- Fixed axle for a small pinion that swings 255 degrees, 40 times a minute each way.
- Datum: the pinion's upper face; plus is up, into an aluminium body.
- Body: pocket floor at +1.0, with an 8 mm hole beyond it, 7 mm deep.
- Pinion: 8 mm bore, from 0 down to -9, with 14 mm hubs.
- A cover below has an 8 mm hole from -9.6 to -15.6 and centres on the axle.
- Load: 282 N sideways at -4.5 when one gripper finger is blocked.
- Greased once for life.
- The pinion must not rub on the body.
- 500 a year.

With one end in the body the axle is a cantilever, so the load of 282 N sets the section. At the neck above the collar the moment is about 1.8 N m, or 44 MPa on 7.5 mm. An 8 mm axle is ample.

I turn it from 420 stainless, harden it for the swinging pinion, and grind both seats and the collar's face. The upper seat is 8.03 mm and is pressed 0.03 mm tight into the body. The journal is 7.97 mm, to run freely.

A collar, 12 x 1 mm, fills the space to the pocket floor. It stops the axle at its depth and gives the pinion a hard face to run on instead of aluminium.

Reliefs 0.9 mm wide beside the collar let the grinding wheel run out. The journal is 14 mm long, so its end enters the cover by 4.4 mm and centres it.

CAD program (CadQuery, mm):

```python
"""Pinion axle. z = 0 is the collar's face that the pinion runs against; the end at +z is pressed into the body."""

import cadquery as cq

LEAD = 0.5  # chamfer on both ends of the axle
PLAY = 0.03  # running and slip fits; it comes off the shaft
PRESS = 0.03  # interference of the upper seat in the body
AXLE_D, AXLE_PRESS_L, AXLE_JOURNAL_L = 8, 6, 14
COLLAR_D, COLLAR_T = 12, 1
RELIEF_W, RELIEF_DEPTH = 0.9, 0.25  # beside ground shoulders

journal, press, neck = AXLE_D - PLAY, AXLE_D + PRESS, AXLE_D / 2 - RELIEF_DEPTH
top = COLLAR_T + AXLE_PRESS_L

axle = (
    cq.Workplane("XZ")
    .polyline([
        (0, -AXLE_JOURNAL_L),
        (journal / 2, -AXLE_JOURNAL_L),
        (journal / 2, -RELIEF_W),
        (neck, -RELIEF_W),
        (neck, 0),
        (COLLAR_D / 2, 0),
        (COLLAR_D / 2, COLLAR_T),
        (neck, COLLAR_T),
        (neck, COLLAR_T + RELIEF_W),
        (press / 2, COLLAR_T + RELIEF_W),
        (press / 2, top),
        (0, top),
    ])
    .close()
    .revolve(360, (0, 0), (0, 1))
    .faces("<Z or >Z")
    .edges("%CIRCLE")
    .chamfer(LEAD)
)

result = axle
```
